- Gives a floor robot's drive wheel grip on tiles, carpet and a wet plastic ramp, and over the edges of door sills.
- Datum: wheel axis and the middle of the rim.
- Rim: plain, 61 in diameter and 18 wide, no flanges.
- Rolling diameter: 70 to 72.
- Housing: an arch of radius 36.8 round the wheel; near its top, side walls 1.2 away from the rim's inner edge and 0.4 from its outer edge.
- Load: up to 20 N down; 0.3 N m of drive torque, 0.8 N m at peak.
- Must not creep on the rim or mark floors.
- Water, detergent, hair and grit.
- Yearly quantity: 100,000.

With no flanges on the rim, the tyre has to hold by its own stretch. Its bore is 2.5 % smaller than the rim. At a modulus of 10 MPa, the hoop stress is 0.25 MPa and the pressure 0.25 × 5.2/30.5 = 0.04 MPa. Over the rim's 3,450 mm² that is about 145 N; with friction of 0.4 it resists 58 N. Peak torque asks for 0.8/0.0305 = 26 N.

TPU withstands wear and detergent and can be injection moulded. It is also soft enough to strip off the core over a bore that is slightly narrower at its edges.

The tyre is 18 mm wide, like the rim, and moulded 70 mm across. Stretched over the rim it grows to about 71.4 mm, which leaves 1.1 mm under the arch. Twenty notches on each side, 3.6 mm wide and 2 mm deep, give edges that can catch a sill. The two rows are offset by half a pitch, so one side always carries where the other is cut.

The model, in build123d:

```python
"""Tyre. The wheel axis is z, pointing out of the robot; the middle of the rim lies at z = -12.4."""

from math import cos, radians, sin
from build123d import *

DRAFT = 0.6
STRETCH = 0.025  # of a rubber sleeve on its core
HUB_END = -6.7
TRACK, TYRE_D, TYRE_W, RIM_D, TREADS = 230, 70, 18, 61, 20
ARM_X = 127.4
ADD = Mode.ADD
CUT = Mode.SUBTRACT


def polar(r, angle, about=(0, 0)):
    return about[0] + r * cos(radians(angle)), about[1] + r * sin(radians(angle))


def poly(*corners, r=0):
    face = Face(Wire.make_polygon(corners))
    face = -face if face.normal_at().Z < 0 else face
    return face.fillet_2d(r, face.vertices()) if r else face


def rect(x0, x1, y0, y1, r=0):
    (x0, x1), (y0, y1) = sorted((x0, x1)), sorted((y0, y1))
    return poly((x0, y0), (x1, y0), (x1, y1), (x0, y1), r=r)


def tile(w, h, at=(0, 0), r=0, turn=0):
    return rect(-w / 2, w / 2, -h / 2, h / 2, r).moved(Location(at, turn))


def height(z, on):
    """Heights over Plane.XZ are given as y."""
    return -z if on == Plane.XZ else z


def prisms(sketches, z0, z1, lean=DRAFT, on=Plane.XY):
    """Sketches drawn at height z0 over a plane and carried to z1; they narrow by the lean on the way (widen, if it is negative)."""
    solids, z0, z1 = [], height(z0, on), height(z1, on)
    for face in (f for s in (sketches if isinstance(sketches, list) else [sketches]) for f in s.faces()):
        solid = Solid.extrude(face.moved(Pos(0, 0, z0)), (0, 0, z1 - z0))
        if lean:
            walls = [f for f in solid.faces() if abs(f.normal_at().Z) < 0.5]
            solid = solid.draft(walls, Plane((0, 0, z0), z_dir=(0, 0, z1 - z0)), lean)
        solids.append(solid.moved(on.location))
    return solids


def pad(sketches, z0, z1, lean=DRAFT, on=Plane.XY, mode=ADD):
    add(prisms(sketches, z0, z1, lean, on), mode=mode)


def pocket(sketches, z0, z1, lean=DRAFT, on=Plane.XY):
    pad(sketches, z0, z1, lean, on, CUT)


def lathed(*profile, on=Plane.XY):
    """The solid of a profile of (radius, z) corners; a third number rounds that corner."""
    face = poly(*((r, 0, height(z, on)) for r, z, *_ in profile))
    for r, z, size in (corner for corner in profile if len(corner) == 3):
        face = face.fillet_2d(size, [face.vertices().sort_by_distance((r, 0, height(z, on)))[0]])
    return Solid.revolve(face, 360, Axis.Z)


def turned(*profile, spots=((0, 0),), on=Plane.XY, mode=ADD):
    solid = lathed(*profile, on=on)
    add([solid.moved(on.location * Pos(*spot)) for spot in spots], mode=mode)


TYRE_MID = TRACK / 2 - ARM_X
WEB_Z = HUB_END - 2.8

near, far, r = TYRE_MID + TYRE_W / 2, TYRE_MID - TYRE_W / 2, RIM_D / 2 * (1 - STRETCH)
with BuildPart() as part:
    turned((r - 0.2, far), (TYRE_D / 2 - 1, far), (TYRE_D / 2 - 0.1, far + 1), (TYRE_D / 2, TYRE_MID), (TYRE_D / 2 - 0.1, near - 1), (TYRE_D / 2 - 1, near), (r - 0.1, near), (r, WEB_Z))
    for half, edge in enumerate((near, far)):
        pocket([tile(4, 3.6, polar(TYRE_D / 2, turn), 0.6, turn) for turn in (360 * (k + half / 2) / TREADS for k in range(TREADS))], edge, TYRE_MID)

result = part.part
```
